The boom of a cantilever umbrella ends in a fitting that carries the canopy's hanger and turns the opening cord downward. It is split along the boom; this is the rear half. Origin: the hanger's pivot; x outward along the boom, y up, z = 0 the joint plane.

- Boom: ends at x = -70, 38.9 mm inside, with an M5 cross bolt at x = -106.
- Hanger: a fork with cheeks 30.3 mm apart and 39 mm wide, with round heads 60 mm across on a 12.7 mm pivot tube. It swings 51 degrees toward the mast. Its floor, at y = -69.5, has a notch for a stop, 9.5 mm wide and 4 deep, from x = 14.5 outward.
- Roller: 28 mm, 16 mm wide, 19 over its hubs, on the same tube. The 3 mm cord pulls with 200 N and swings with the hanger.
- Open, a 23 mm peg rises along y to lock the canopy. Its straight part ends at y = -42, and it pushes sideways with 1.2 kN.
- Sun and rain; 40,000 a year.

Roller and cord have to be laid in, so the fitting opens along the boom, and each half is a PA6-GF30 moulding that draws straight.

Together the halves form a plug, 38.4 mm across and 70 mm long, that fills the boom. The cross bolt passes through it, and a 4.8 mm tapping screw at x = -49 finds its pilot hole in this half. Bosses keep the cord off both threads.

The nose is 30 mm wide over both halves, between the cheeks. Beside the neck the shell is cut back where a cheek swings.

Below the pivot a shoe reaches y = -66, with a 23.3 mm bore flared at its mouth to catch the peg. Some 21 mm of the peg bears in it: outward 1,200 / (23 × 21) = 2.5 MPa, and toward the mast, where the cord's slot takes 10 mm of the width, 1,200 / (13 × 21) = 4.4 MPa. A toe in the hanger's notch stops its outward swing. A slot 10 mm wide over both halves lets the cord swing out with the hanger.

Hung from the nose alone, the shoe would be too weak: a slotted tube with 3.15 mm walls and a section modulus of some 1,080 mm³. The peg's push acts 33.5 mm below the nose: 1,200 × 33.5 / 1,080 = 37 MPa, against some 30 that damp PA6-GF30 bears in repeated gusts, and each half, an open shell, would twist besides. So both halves have a web from the neck's underside, at x = -42, down to the shoe's foot, at x = -19: a wall 3.5 mm thick beside the slot, from 5 to 8.5 mm off the joint plane, and nowhere more than 69 mm from the pivot, so that the hanger's floor clears it. Where shoe and webs together are strained most, 22 mm above the push, their section modulus is some 2,550 mm³: 1,200 × 22 / 2,550 = 10 MPa.

The model, in FreeCAD:

```python
"""Tip socket back."""

from math import degrees, radians, tan
import FreeCAD as App
import Part
from FreeCAD import Vector

DRAFT, CORE_DRAFT = 1, 0.6
WALL = 3.5                                   # of the nylon fittings
M5_HOLE = 5.3
BIG_PILOT, BIG_BOSS = 4, 10                  # for 4.8 mm tapping screws
KNUCKLE_R = 30
SPACER_HOLE = 12.9
NOSE_W, NOSE_R, SHOE_R, SHOE_END, CORD_SLOT = 30, 19, 14.8, 66, 10
ROLLER_WAIST = 17
ROLLER_W = 16
ROLLER_HUB = 1.5
TIP_GAP = 70
SOCKET_D = 49
TIP_SCREW = 49
SPIGOT_D, SPIGOT_L, SPIGOT_BOLT = 38.4, 70, 36  # the plug in the boom, and its bolt from the boom's end
HANGER_SHELF = 70
HANGER_HEEL = 14.5
SWING_IN, SWING_OUT = 50.7, 1                # of the closed canopy; stowed, it hangs plumb at 48 degrees
HUB_D = 39
PEG_R = 11.5

ORIGIN = Vector(0, 0, 0)
X, Y, Z = Vector(1, 0, 0), Vector(0, 1, 0), Vector(0, 0, 1)


def turned(*profile):
    """Solid of revolution about z from (radius, z) corners."""
    points = [Vector(r, 0, z) for r, z in profile]
    return Part.Face(Part.makePolygon(points + points[:1])).revolve(ORIGIN, Z, 360)


def cone(radius, start, end, draft=DRAFT):
    """Round boss or core that narrows from z = start toward z = end."""
    return turned((0, start), (radius, start), (radius - abs(end - start) * tan(radians(draft)), end), (0, end))


def along_x(solid):
    return solid.rotated(ORIGIN, Y, 90)


def along_y(solid):
    return solid.rotated(ORIGIN, X, -90)


def cross_hole(d):
    """Through hole along z."""
    return cone(d / 2, -50, 50, 0)


def pilot(start, end, d):
    """Cored hole for a tapping screw."""
    return cone(d / 2 + 0.05, start, end, CORE_DRAFT)


def prism(corners, start, end, draft=DRAFT, middle=None):
    """Boss or core of this outline that narrows from z = start toward z = end.

    The corners run counterclockwise. With a middle point, the first side is an arc through it.
    """
    rise = Vector(0, 0, end - start)
    shift = (end - start) * tan(radians(draft))
    feet = [Vector(x, y, start) for x, y in corners]
    count = len(feet)
    leaving = [(feet[(i + 1) % count] - feet[i]).normalize() for i in range(count)]
    reaching = leaving[-1:] + leaving[:-1]
    if middle:
        middle = Vector(middle[0], middle[1], start)
        arc = Part.Arc(feet[0], middle, feet[1]).toShape()
        center = arc.Curve.Center
        axis = (middle - feet[0]).cross(feet[1] - middle).normalize()
        leaving[0] = axis.cross(feet[0] - center).normalize()
        reaching[1] = axis.cross(feet[1] - center).normalize()

    def inset(foot, way):
        return foot + rise + Z.cross(way) * shift

    # where the sides before and after each corner end at the far face
    heads = []
    for foot, a, b in zip(feet, reaching, leaving):
        if a.cross(b).z * shift < -1e-9:
            heads.append((inset(foot, a), inset(foot, b), True))
        else:
            head = foot + rise + Z.cross(a + b) * (shift / (1 + a.dot(b)))
            heads.append((head, head, False))

    faces, near, far = [], [], []
    for i in range(count):
        foot, next_foot = feet[i], feet[(i + 1) % count]
        before, head, is_round = heads[i]
        next_head = heads[(i + 1) % count][0]
        if is_round:
            a, b = reaching[i], leaving[i]
            faces.append(Part.makeLine(foot, before).revolve(foot, a.cross(b), degrees(a.getAngle(b))))
            far.append(Part.Arc(before, inset(foot, (a + b).normalize()), head).toShape())
        if middle and i == 0:
            faces.append(Part.makeLine(foot, head).revolve(center, axis, degrees(arc.Length / arc.Curve.Radius)))
            near.append(arc)
            far.append(Part.Arc(head, inset(middle, axis.cross(middle - center).normalize()), next_head).toShape())
        else:
            faces.append(Part.Face(Part.makePolygon([foot, next_foot, next_head, head, foot])))
            near.append(Part.makeLine(foot, next_foot))
            far.append(Part.makeLine(head, next_head))
    faces += [Part.Face(Part.Wire(near)), Part.Face(Part.Wire(far))]
    return Part.Solid(Part.Shell(faces))


def nose(radius, length, height):
    """Half of the round nose, which runs back to x = -length."""
    return prism([(0, -radius), (0, radius), (-length, radius), (-length, -radius)], 0, height, middle=(radius, 0))


def barrel(gap):
    """Neck along x that butts on the boom's end at x = gap, and its plug in the boom."""
    neck, plug, end = SOCKET_D / 2, SPIGOT_D / 2, gap + SPIGOT_L
    return along_x(turned((0, KNUCKLE_R + 0.5), (neck, KNUCKLE_R + 2), (neck, gap - 0.8), (plug, gap), (plug, end - 3), (plug - 1, end), (0, end + 3)))


def barrel_bore(gap):
    """The cord's way through neck and plug."""
    neck, plug, start, end = SOCKET_D / 2 - WALL, SPIGOT_D / 2 - WALL, KNUCKLE_R + WALL, gap + SPIGOT_L + 5
    return along_x(turned((0, start + 0.5), (neck, start + 2), (neck, gap - 4.5), (plug, gap - 3), (plug, end), (0, end)))


def fasten(shell, screw, bolt):
    """A half neck with its bosses for the screw and the bolt at these x; they keep the cord off the threads."""
    half = shell
    for x, d in ((screw, SOCKET_D), (bolt, SPIGOT_D)):
        half = half.fuse(cone(BIG_BOSS / 2, d / 2 - 2, 0).translated(Vector(x, 0, 0)))
    return (
        half
        .cut(cone(M5_HOLE / 2 + 0.2, 0, SPIGOT_D / 2 + 1, CORE_DRAFT).translated(Vector(bolt, 0, 0)))
        .cut(pilot(0, SOCKET_D / 2 - 5, BIG_PILOT).translated(Vector(screw, 0, 0)))
    )


def cheek_sweep(wall):
    """Room that the hanger's cheek sweeps beside the barrel, with this wall round it."""
    edge = -HUB_D / 2 - 1 - wall
    sweep = prism([(edge, -90), (50, -90), (50, 0), (edge, 0)], NOSE_W / 2 - wall, SOCKET_D, -DRAFT)
    return sweep.rotated(ORIGIN, Z, -SWING_IN)


def tip_room():
    """The cord's way from the boom over the roller and down the shoe, whose bore takes the peg."""
    bore = PEG_R + 0.15
    return (
        barrel_bore(TIP_GAP).rotated(ORIGIN, Z, 180)
        .cut(cheek_sweep(WALL))
        .fuse(nose(NOSE_R - WALL, KNUCKLE_R + 7, NOSE_W / 2 - WALL))
        .fuse(along_y(turned((0, -SHOE_END - 1), (bore + 2.5, -SHOE_END - 1), (bore, 3 - SHOE_END), (bore, -7), (0, -6))))
    )


def cord_slot():
    """The cord swings with the hanger in this slot."""
    return prism([(0, -10), (-10, -15), (-29, -25), (-55, -25), (-55, -SHOE_END - 5), (0, -SHOE_END - 5)], 0, CORD_SLOT / 2)


def web():
    """Half of the web that braces the shoe from the neck; the cord's slot leaves a wall of it."""
    # the last two corners lie inside the neck
    return prism([(-48, -22), (-20, -48), (-19, 0.5 - SHOE_END), (-11, 0.5 - SHOE_END), (-11, -17), (-52, -17), (-52, -22.5)],
                 0, CORD_SLOT / 2 + WALL, middle=(-29.7, -30.4))


def tip_shell():
    """Half of the boom's end fitting: barrel, nose and the shoe under it."""
    toe = HANGER_HEEL + HANGER_SHELF * tan(radians(SWING_OUT))
    # toe that stops the hanger
    stop = prism([(12, -45), (12, 1 - SHOE_END), (toe, 1 - SHOE_END), (toe, -HANGER_SHELF - 3), (toe + 5.5, -HANGER_SHELF - 3), (toe + 5.5, -62)],
                 0, 4.2)
    return (
        nose(NOSE_R, KNUCKLE_R + 4, NOSE_W / 2)
        .fuse(barrel(TIP_GAP).rotated(ORIGIN, Z, 180))
        .cut(cheek_sweep(0))
        .fuse(along_y(turned((0, -SHOE_END - 1), (SHOE_R, -SHOE_END), (SHOE_R, -10), (0, -10))))
        .fuse(web())
        .fuse(stop)
        .cut(tip_room())
        .cut(cord_slot())
        .fuse(cone(11, NOSE_W / 2 - 2, ROLLER_W / 2 + 0.3))  # seat that holds the roller before the pivot tube goes in
        .cut(cone(ROLLER_WAIST / 2 + 0.4, 0, ROLLER_W / 2 + ROLLER_HUB + 0.3))
        .cut(cross_hole(SPACER_HOLE))
        .common(Part.makeBox(400, 400, 100, Vector(-200, -200, 0)))
    )


result = fasten(tip_shell(), -TIP_SCREW, -TIP_GAP - SPIGOT_BOLT).removeSplitter().mirror(ORIGIN, Z)
Part.show(result)
```
